Two beams run lengthwise under the deck of a load carrier, and this is one of them. Measure along it from the drive axle, with the nose as minus.

It lies on three chassis members at -200, 81 and 262 mm, which have M5 threads in their tops, and on a thin plate at the nose with M4 studs at -320 and -245. All these faces are level. The deck's underside is 37 mm above them and rests on the beam.

The deck carries 120 kg standing, half of it on each beam, and at worst in the middle of a span. Cable clips hang below at -95 and -20, on M4 screws. The beam goes in from above, between the edges of a rim at -339 and 297 mm, and is screwed down from above. 600 a year.

The beam fills the 37 mm between supports and deck, and its screws must be reached from above. An open channel with its legs upward does both: the web lies on the supports, and the legs' edges carry the deck.

It is mild steel, 1.52 mm thick and 40 mm wide, laser-cut and bent. Legs nearly as high as the web is wide need a gooseneck punch for the second bend.

Half of 120 kg in the middle of the 281 mm span gives 590 × 281 / 4 = 41 N m. The section modulus is about 1,010 mm³, so the stress is 41 N/mm².

The length of 626 mm leaves about 5 mm to the rim at each end. The holes for the M5 screws are 6.6 mm and those for the studs 5.5 mm, so the beam finds five fixing points on welded parts without filing. But the seat of an M4 nut may be only 5.9 mm across, which alone would leave it 0.2 mm all round on a 5.5 mm hole. Each stud therefore gets a plain M4 washer, 9 mm across, under its nut, and the washer bears on 1.75 mm all round. The model doesn't have these washers yet.

CAD program (OpenSCAD, mm):

```openscad
// Deck beam.

$fn = 96;

SHEET = 1.52;
DECK_T = 3.42;
// ISO 273 medium
CLEAR_M4 = 4.5;
CLEAR_M5 = 5.5;
CLEAR_M6 = 6.6;
HEIGHT = 260;
DECK_Z = HEIGHT - DECK_T;
SLOT_Z1 = 218;
BROW_Z = SLOT_Z1 + SHEET;
PORTALS = [-200, 81, 262];
BEAM_W = 40;
BEAM_FROM = -334;
BEAM_TO = 292;
BEAM_STUDS = [-320, -245];
HANGER_YS = [-95, -20];
eps = 0.1;

// A rectangle standing on y = 0, with its two lower corners rounded.
module trough(width, height, radius) {
    hull() {
        for (x = [-1, 1])
            translate([x * (width / 2 - radius), radius])
                circle(radius);
        translate([-width / 2, radius])
            square([width, height - radius]);
    }
}

// A U of these outside sizes, standing on its back; the radius is inside the bends.
module channel(width, height, thickness, radius) {
    difference() {
        trough(width, height, radius + thickness);
        translate([0, thickness])
            trough(width - 2 * thickness, height, radius);
    }
}

// Holes through the back of the beam.
module holes(ys, diameter) {
    for (y = ys)
        translate([0, y, -eps])
            cylinder(d = diameter, h = SHEET + 2 * eps);
}

difference() {
    translate([0, BEAM_TO, 0])
        rotate([90, 0, 0])
            linear_extrude(BEAM_TO - BEAM_FROM)
                channel(BEAM_W, DECK_Z - BROW_Z, SHEET, SHEET);
    holes(PORTALS, CLEAR_M6);
    holes(BEAM_STUDS, CLEAR_M5);  // wide for M4 studs: a plain washer goes under each nut
    holes(HANGER_YS, CLEAR_M4);
}
```
